This end piece fixes a 1.5 kW servo motor to its machine and holds the shaft's front bearing. Datum: mounting face, z = 0, positive toward the load; x right and y up, seen from the load.

- Machine: 80 mm register, 3 deep; four M6 screws on a 100 circle at 45° to the axes.
- Bearing 17 × 47 × 14, from z −8.2 to −22.2, 1.2 kN radial, held both ways. Leave room ahead for a 47 × 7 lip seal.
- The finished rotor, 39 across, goes in through this piece.
- Motor housing: face at z −9.9, 89.2 square with its corners cut back to 28 from both centre lines, where the M6 heads go; bore 76. M4 threads on a 94 circle at 30°, 120°, 210° and 300°; 3 mm dowel at (−17, −41), standing out 5. The joint keeps dust out.
- Winding behind: reach no further than z −26 inside radius 29, or −20 outside it.
- About 120 °C; 12,000 a year.

Register, bearing seat and housing spigot must run true to each other, while the rest only joins them. I die-cast the piece in A380 and turn those fits and the faces beside them.

The bearing sits in a 47.025 mm bore against a shoulder with a 41 mm opening, so the 39 mm rotor passes with 1 mm a side. A circlip groove of 49.5 mm lies directly ahead of the bearing, and the straight bore beyond it is 7.15 mm long, enough for the seal.

The spigot is 75.95 mm and 5.6 mm long. Its gland squeezes a 1.5 mm O-ring to 1.15 mm, or 23 %. The M4 heads sit in notches 6.2 mm deep, so they stay 2.2 mm below the mounting face, with 3.7 mm of metal under them.

Four pockets round the hub, a ring groove behind the plate and reliefs behind the webs core out the thick places. The pocket floors are 3 mm. Draft is 1.5° on the rim.

The part in CadQuery (millimetres):

```python
"""Front flange."""

from math import atan2, cos, degrees, hypot, radians, sin, tan
import cadquery as cq

FLANGE, FLANGE_T, FLANGE_CORNER = 89.4, 9.9, 5
BOLT_CIRCLE, BOLT_HOLE = 100, 7
PILOT_D, PILOT_BORE, PILOT_H = 80, 72, 2.7
HUB_D, HUB_TOP, HUB_END, HUB_STEP = 53.2, 2, -25, (27.9, 0.6)
WEB_TOP, POCKET_FLOOR, POCKET_HALF, POCKET_LEAN = -1.2, -12.5, 27.5, 1.5
EJECTOR_R, EJECTOR_D, EJECTOR_ANGLE = 32.2, 5, 9
TIE_R, TIE_ANGLE = 47, 30
NOTCH_R, NOTCH_FLOOR, NOTCH_FLARE = 3.75, -6.2, 47
FRONT_BEARING = (17, 47, 14)  # 6303; its seat also takes the optional 17 x 47 x 7 lip seal
FRONT_BEARING_Z = -8.2
FRONT_SHOULDER = FRONT_BEARING_Z - FRONT_BEARING[2]
SEAT_PLAY = 0.025  # the bearing seat is G7, and the outer ring is bonded into it
ROTOR_PASSAGE = 41
MOAT, MOAT_FLOOR, WELL, WELL_D = (38.7, 41.4), -3, (23, 37), 6
CLIP_GROOVE_D = 49.5
CLIP_GROOVE_W = 1.85
STOCK, DRAFT, CORE_DRAFT, BLEND = 0.5, 1.5, 3, 0.5
SPIGOT_L, SPIGOT_PLAY, LEAD_IN = 5.6, 0.05, 0.6
GLAND_W = 2.1
GLAND_DEPTH = 1.15
GLAND_AT = 1.5
STATOR_D = 76
DOWEL = (3, 10)
FRONT_DOWEL = (-17, -41)
DOWEL_PLAY = 0.1
DOWEL_DEPTH = 6


def polar(r, angle):
    return r * cos(radians(angle)), r * sin(radians(angle))


def slope(angle):
    return tan(radians(angle))


def turned(point, angle):
    """A point of the XY plane, turned about the origin."""
    return polar(hypot(*point), degrees(atan2(point[1], point[0])) + angle)


def profile(corners):
    """A sketch through corners (x, y) or (x, y, radius)."""
    sketch = cq.Sketch().polygon([p[:2] for p in [*corners, corners[0]]])
    for p in corners:
        if len(p) > 2:
            sketch = sketch.reset().vertices(cq.NearestToPointSelector((p[0], p[1], 0))).fillet(p[2])
    return sketch.reset()


def section(corners):
    """A half section of (radius, z), ready to be revolved about Z."""
    return cq.Workplane("XZ").placeSketch(profile(corners))


def cones(points, z, r1, r2, height):
    """Upright cones at points, with radius r1 at z and r2 at the top."""
    cone = cq.Solid.makeCone(r1, r2, height)
    return cq.Workplane("XY", origin=(0, 0, z)).pushPoints(points).eachpoint(lambda loc: cone.moved(loc), True)


def dowel_hole(d, depth):
    """The room of a blind hole with a lead-in, from the origin toward -Z."""
    return section([(0, 0), (d / 2 + 0.3, 0), (d / 2, -0.3), (d / 2, -depth), (0, -depth - d / 2 / slope(59))]).revolve()


def spigot(bore, root, way):
    """Half section of a spigot with O-ring gland and lead-in, from its root at z = root, the way that it points."""
    r, floor = (bore - SPIGOT_PLAY) / 2, bore / 2 - GLAND_DEPTH
    steps = [(r, 0), (r, GLAND_AT), (floor, GLAND_AT), (floor, GLAND_AT + GLAND_W), (r, GLAND_AT + GLAND_W), (r, SPIGOT_L - LEAD_IN), (r - LEAD_IN, SPIGOT_L)]
    return [(x, root + way * z) for x, z in steps]


TIE_HOLES = [polar(TIE_R, TIE_ANGLE + 90 * k) for k in range(4)]
BOLT_HOLES = [polar(BOLT_CIRCLE / 2, 45 + 90 * k) for k in range(4)]


def flange_casting():
    """The front flange as it leaves the die, with stock on the faces that are turned."""
    back, spigot_end, seat = -FLANGE_T - STOCK, -FLANGE_T - SPIGOT_L, FRONT_BEARING[1] / 2
    top, hub, ring = PILOT_H + STOCK, HUB_D / 2, PILOT_BORE / 2

    # the wedge shifts outward as it goes down, which gives its two sides their draft
    corners = [(0, 0), polar(60, -POCKET_HALF), polar(60, POCKET_HALF)]
    shift = 20 * slope(CORE_DRAFT) / sin(radians(POCKET_HALF))
    wedge = cq.Solid.extrudeLinear(
        cq.Wire.makePolygon([cq.Vector(x, y, top + 1) for x, y in corners], close=True), [], cq.Vector(shift, 0, -20))
    pocket = (
        section([(hub, top + 1), (ring + 0.1, top + 1), (ring, top), (ring - POCKET_LEAN, POCKET_FLOOR, 1), (hub + 3.4, POCKET_FLOOR, 1), (hub, HUB_TOP)])
        .revolve()
        .intersect(cq.Workplane(obj=wedge))
    )
    pocket = pocket.faces("<Y or >Y").edges().filter(lambda e: e.Center().z < top + 0.9).fillet(0.9)

    # cores out each web from behind
    relief = (
        cq.Workplane("XY", origin=(0, 0, spigot_end - 1))
        .placeSketch(profile([(28.2, -5.5, 2), (33.8, -6.5, 2), (33.8, 6.5, 2), (28.2, 5.5, 2)]))
        .extrude(WEB_TOP - 2.5 - spigot_end, taper=CORE_DRAFT)
        .faces(">Z").edges().fillet(BLEND)
    )

    # round under the screw's head, flared on one side
    x, y = TIE_HOLES[0]
    edge = FLANGE / 2
    middle = cq.Vector(x, y) + cq.Vector(*polar(NOTCH_R, 90 + (180 - NOTCH_FLARE) / 2))
    heel = cq.Vector(x, y) + cq.Vector(*polar(NOTCH_R, 270 - NOTCH_FLARE))
    toe = heel + cq.Vector(*polar(16, -NOTCH_FLARE))
    outline = (
        cq.Workplane("XY", origin=(0, 0, NOTCH_FLOOR))
        .moveTo(x, y + NOTCH_R)
        .threePointArc((middle.x, middle.y), (heel.x, heel.y))
        .lineTo(toe.x, toe.y)
        .lineTo(toe.x, y + NOTCH_R + 2)
        .lineTo(edge, y + NOTCH_R + 2)
        .radiusArc((edge - 2, y + NOTCH_R), 2)
        .close()
        .val()
    )
    mouth = outline.offset2D(8 * slope(CORE_DRAFT), "intersection")[0].moved(cq.Location((0, 0, 8)))
    notch = cq.Workplane(obj=cq.Solid.makeLoft([outline, mouth], True))

    # cores out the plate in front of the stator housing's face
    moat = section([(MOAT[0], back), (MOAT[1], back), (MOAT[1] - 0.4, MOAT_FLOOR, 0.7), (MOAT[0] + 0.4, MOAT_FLOOR, 0.7)]).revolve()
    wells = cones([turned(WELL, 90 * k) for k in range(4)], back, WELL_D / 2, WELL_D / 2 - 0.4, MOAT_FLOOR - back - 0.5)

    body = section([
        (ROTOR_PASSAGE / 2, FRONT_SHOULDER + STOCK), (seat - 1.1, FRONT_SHOULDER + STOCK), (seat - 0.25, HUB_TOP + STOCK),
        (hub - 0.15, HUB_TOP + STOCK), (hub - 0.05, HUB_STEP[1]), HUB_STEP, (HUB_STEP[0] + 0.15, WEB_TOP, 0.8), (ring - 0.4, WEB_TOP, 0.6), (ring - 0.05, top),
        (PILOT_D / 2 + 0.4, top), (PILOT_D / 2 + 0.6, STOCK), (STATOR_D / 2 + 0.6, STOCK), (STATOR_D / 2 + 0.6, back),
        (STATOR_D / 2 + 0.35, spigot_end), (seat + 4.1, spigot_end, 1), (seat + 3.6, HUB_END, 1), (ROTOR_PASSAGE / 2 + 0.3, HUB_END)]).revolve()
    casting = (
        cq.Workplane("XY", origin=(0, 0, back))
        .placeSketch(cq.Sketch().rect(FLANGE, FLANGE).vertices().fillet(FLANGE_CORNER).reset())
        .extrude(FLANGE_T + 2 * STOCK, taper=DRAFT)
        .cut(cq.Workplane("XY").cylinder(40, ring + 1))
        .union(body)
        .cut(moat)
        .cut(wells)
    )
    for k in range(4):
        casting = (
            casting
            .cut(pocket.rotate((0, 0, 0), (0, 0, 1), 90 * k))
            .cut(notch.rotate((0, 0, 0), (0, 0, 1), 90 * k))
            .cut(relief.rotate((0, 0, 0), (0, 0, 1), 45 + 90 * k))
        )
    ejectors = [polar(EJECTOR_R, 45 + 90 * k + side * EJECTOR_ANGLE) for k in range(4) for side in (1, -1)]
    return (
        casting
        .cut(cones(ejectors, WEB_TOP - 0.25, EJECTOR_D / 2 - 0.1, EJECTOR_D / 2, 0.3))
        .cut(cones(BOLT_HOLES, back, BOLT_HOLE / 2 - 0.85, BOLT_HOLE / 2 - 0.25, FLANGE_T + 2 * STOCK))
    )


seat, groove = (FRONT_BEARING[1] + SEAT_PLAY) / 2, FRONT_BEARING_Z + CLIP_GROOVE_W
flange = flange_casting()
# mounting face, pilot, bearing seat and circlip groove
flange = flange.cut(section([
    (0, FRONT_SHOULDER), (seat, FRONT_SHOULDER), (seat, FRONT_BEARING_Z), (CLIP_GROOVE_D / 2, FRONT_BEARING_Z), (CLIP_GROOVE_D / 2, groove),
    (seat, groove), (seat, HUB_TOP - 1.2), (seat + 1.2, HUB_TOP), (HUB_D / 2 + 1, HUB_TOP), (HUB_D / 2 + 1, PILOT_H),
    (PILOT_D / 2 - 0.4, PILOT_H), (PILOT_D / 2, PILOT_H - 0.4),
    (PILOT_D / 2, 0), (70, 0), (70, 10), (0, 10)]).revolve())
# joint face and spigot
steps = spigot(STATOR_D, -FLANGE_T, -1)
flange = flange.cut(section([(70, -FLANGE_T), *steps, (70, steps[-1][1])]).revolve())
flange = flange.cut(cq.Workplane("XY").pushPoints(BOLT_HOLES).circle(BOLT_HOLE / 2).extrude(30, both=True))
flange = flange.cut(cq.Workplane("XY", origin=(0, 0, NOTCH_FLOOR)).pushPoints(TIE_HOLES).circle(4.5 / 2).extrude(-5))
flange = flange.cut(
    dowel_hole(DOWEL[0] + DOWEL_PLAY, DOWEL_DEPTH)
    .rotate((0, 0, 0), (1, 0, 0), 180)
    .translate((*FRONT_DOWEL, -FLANGE_T))
)

result = flange
```
